The wheel takes the drive from a motor's worm and hands it to a spur gear fixed above it. Heights are from the worm's axis.

Requirements:
- Worm: single-start, right-handed, normal module 0.7, 20° pressure angle, pitch diameter 8.2 mm, hardened steel; axes 10.07 mm apart at right angles. Ratio 17:1.
- Axle: a fixed, hardened 3 mm pin.
- Below: a thrust washer with its top at -3 mm.
- Above: a loose bronze spacer, 6.4 mm across, that rests on the hub's end at 8.4 mm and leaves the wheel 0.5 mm of end play. The worm pushes the wheel up or down the pin, as the direction asks.
- Spur gear: bore 6.5 mm, 4.4 mm thick, underside at 4 mm. It must turn with the wheel and is pressed on from above, with a mandrel in the wheel's bore to keep that to size.
- Torque 0.2 N m running, 0.8 N m for half a second; 470 rpm both ways.
- The nearest wall is 7.6 mm from the pin's axis.
- Greased once for life; 60,000 needed a year. Every unit is run in before delivery.

Sliding against a hard worm and turning on a hard pin both ask for bronze. One piece of phosphor bronze does both jobs, turned from bar and then hobbed, with no separate bush.

Seventeen teeth at a 4.9° helix give a pitch diameter of 11.94 mm. The teeth are plain helical, 6 mm wide from -3 to +3 mm, with no cut throat, so height on the pin is not critical. Running-in lets the worm bed its own narrow throat. Until then contact is small, and this mesh will wear first.

A 9 mm shoulder ends at 4 mm and stops the spur gear. Above it the hub is knurled to 6.55 mm, 0.05 over the gear's bore, to carry 0.8 N m. It ends flush with the gear at 8.4 mm, with a chamfer to start the press.

The 3.03 mm bore runs the full 11.4 mm, which keeps the wheel upright under two tooth forces at different heights.

The part in CadQuery (millimetres):

```python
"""Worm wheel. Helical teeth, right-handed, about z = 0. Its hub runs on the axle pin and carries the spur gear on a knurl.
The hard worm beds its own throat into the bronze: 0.05 deep, that is a line of 2.2 on each tooth, with 360 MPa at rated torque."""

from math import acos, asin, atan2, cos, degrees, pi, radians, sin, tan
import cadquery as cq

LEAD_IN = 0.3
MODULE, WORM_MODULE, PRESSURE_ANGLE = 0.6, 0.7, 20
BACKLASH = 0.02  # off each tooth of the wheel
WORM_STARTS = 1
WHEEL_TEETH = 17
WORM_PITCH_D = 8.2
LEAD_ANGLE = degrees(asin(WORM_STARTS * WORM_MODULE / WORM_PITCH_D))
WORM_PITCH = pi * WORM_MODULE / cos(radians(LEAD_ANGLE))
WHEEL_PITCH_D = WHEEL_TEETH * WORM_PITCH / pi
WHEEL_LEAD = pi * WHEEL_PITCH_D / tan(radians(LEAD_ANGLE))
WHEEL_FACE, GEAR_FACE, GEAR_Z = 6, 4.4, 4  # widths of the wheel's teeth and of the spur gear, and the height of the spur gear's underside
HUB_KNURL_D = 6.55
WHEEL_SHOULDER_D = 9
GEAR_BORE = 3.03


def mouth(d, size=LEAD_IN):
    """The 45 degree lead-in of a hole that goes down from z = 0."""
    cone = cq.Solid.makeCone(d / 2 - size, d / 2 + size, 2 * size, cq.Vector(0, 0, -2 * size))
    return cq.Workplane(obj=cone)


def involute_gear(teeth, normal=MODULE, helix=0.0):
    """The cross-section of a gear, with a tooth on +x."""
    module = normal / cos(radians(helix))
    angle = atan2(tan(radians(PRESSURE_ANGLE)), cos(radians(helix)))
    pitch = module * teeth / 2
    base, tip, root, blend = pitch * cos(angle), pitch + normal, pitch - 1.25 * normal, 0.3 * normal
    start = max(base, root + blend)

    def half(r):
        roll = acos(min(base / r, 1))
        return (pi * module / 2 - BACKLASH) / (2 * pitch) + tan(angle) - angle - tan(roll) + roll

    def at(r, a):
        return r * cos(a), r * sin(a)

    radii = [start + (tip - start) * k / 4 for k in range(5)]
    foot, step = half(start) + blend / root, 2 * pi / teeth
    gear = cq.Sketch()
    for a in (k * step for k in range(teeth)):
        for side in (-1, 1):
            gear.spline([at(r, a + side * half(r)) for r in radii])
            gear.edge(
                cq.Edge.makeTangentArc(
                    cq.Vector(at(root, a + side * foot)),
                    cq.Vector(at(1, a + side * (foot - pi / 2))),
                    cq.Vector(at(start, a + side * half(start))),
                )
            )
        gear.arc(at(tip, a - half(tip)), at(tip, a), at(tip, a + half(tip)))
        gear.arc(at(root, a + foot), at(root, a + step / 2), at(root, a + step - foot))
    return gear.assemble()


twist, top = 360 * WHEEL_FACE / WHEEL_LEAD, GEAR_Z + GEAR_FACE
section = involute_gear(WHEEL_TEETH, WORM_MODULE, LEAD_ANGLE)
wheel = (
    cq.Workplane("XY")
    .placeSketch(section)
    .twistExtrude(WHEEL_FACE, twist)
    .rotate((0, 0, 0), (0, 0, 1), -twist / 2)
    .translate((0, 0, -WHEEL_FACE / 2))
    .union(cq.Workplane("XY").circle(WHEEL_SHOULDER_D / 2).extrude(GEAR_Z))
    .union(cq.Workplane("XY").circle(HUB_KNURL_D / 2).extrude(top))
    .faces(">Z")
    .edges()
    .chamfer(LEAD_IN)
    .cut(cq.Workplane("XY", origin=(0, 0, -WHEEL_FACE)).circle(GEAR_BORE / 2).extrude(WHEEL_FACE + 2 * top))
    .cut(mouth(GEAR_BORE).translate((0, 0, top)))
    .cut(mouth(GEAR_BORE).rotate((0, 0, 0), (1, 0, 0), 180).translate((0, 0, -WHEEL_FACE / 2)))
)

result = wheel
```
